A micro servo in a bait boat's release works a lever above it, and this part connects the two. Heights are from the end of the servo's spline, upward.

- Servo output: 21-tooth spline, 4.8 mm across and 3 mm long, with an M2 thread in its end. The servo's collar begins at -3 mm.
- Retaining screw: M2 x 4, head 4 mm across and 1.6 mm high.
- Lever: lies from 3.7 to 6.7 mm, with a slot 3.2 mm wide whose middle is 5.5 mm from the servo's axis; the slot allows 2 mm of travel each way along its length.
- When the servo turns 45 degrees either way, the slot must be moved sideways by at least 4.5 mm.
- Worst load: the lever jams and the servo stalls at 0.18 N m.

30,000 are needed a year.

The sideways movement sets the radius: 4.5 / sin 45 = 6.4 mm, so the drive pin stands 6.5 mm from the axis. In mid position that is 1 mm from the slot's middle, within its travel.

At stall in mid position the pin carries 180 / 6.5 = 28 N. The slot takes force only across its length, so at 45 degrees the leverage can fall to 6.5 x cos 45 = 4.6 mm, and the pin then carries at most 180 / 4.6 = 39 N, about 3.9 mm above the arm. With a 3.1 mm root that is at most about 52 MPa in bending. Glass-filled nylon takes this, and it also holds the fine spline teeth.

The pin is 2.95 mm at its tip, for an easy fit in the 3.2 mm slot, and ends level with the lever's top. The arm is 2 mm thick and its top lies at 1.3 mm. The screw head then ends at 2.9 mm, which is 0.8 mm under the lever.

The hub is 7.8 mm across and stops 0.5 mm above the servo's collar, so it cannot rub. Pin, arm and splined hub come out of one mould that opens along the axis.

The part in build123d (millimetres):

```python
"""Crank. The origin lies on the end of the servo's spline."""

import math
from build123d import *

THIN = 2  # small mouldings
RIB = 1.5
DRAFT = 0.75
SMALL_CLEAR_D = 2.4
CRANK_TOP = 1.3
CHASSIS_Z = 109
ROCKER_Z = 126.5
ROCKER_T = 3
CRANK_R = 6.5
CRANK_PIN_D = 3
SERVO_UP = 6.8
SERVO_COLLAR = (11.6, 4)
SPLINE_D = 4.8
SPLINE_H = 3
SPLINE_TEETH = 21
HIGH = (Align.CENTER, Align.CENTER, Align.MAX)


def tan(degrees):
    return math.tan(math.radians(degrees))


def peg(d, root, tip):
    """A drafted round on the z axis: d across at the height tip, thicker toward root."""
    length = abs(tip - root)
    return Solid.make_cone(d / 2 + length * tan(DRAFT), d / 2, length, Plane((0, 0, root), z_dir=(0, 0, tip - root)))


SPLINE_Z = CHASSIS_Z + SERVO_UP + SERVO_COLLAR[1] + SPLINE_H

with BuildPart() as crank:
    with BuildSketch(Plane.XY.offset(CRANK_TOP - THIN)):
        SlotCenterPoint((CRANK_R / 2, 0), (CRANK_R, 0), SPLINE_D + 1)
    extrude(amount=THIN)
    with Locations((0, 0, CRANK_TOP)):
        Cylinder(SPLINE_D / 2 + RIB, CRANK_TOP + SPLINE_H - 0.5, align=HIGH)
    with Locations((CRANK_R, 0)):
        add(peg(CRANK_PIN_D - 0.05, CRANK_TOP - 1, ROCKER_Z + ROCKER_T - SPLINE_Z))
    with BuildSketch():  # the servo's 21-tooth spline
        Circle(SPLINE_D / 2 + 0.02)
        with PolarLocations(SPLINE_D / 2, SPLINE_TEETH):
            Rectangle(0.4, 0.28, mode=Mode.SUBTRACT)
    extrude(amount=-SPLINE_H, mode=Mode.SUBTRACT)
    Cylinder(SMALL_CLEAR_D / 2, 2 * SPLINE_H, mode=Mode.SUBTRACT)

result = crank.part
```
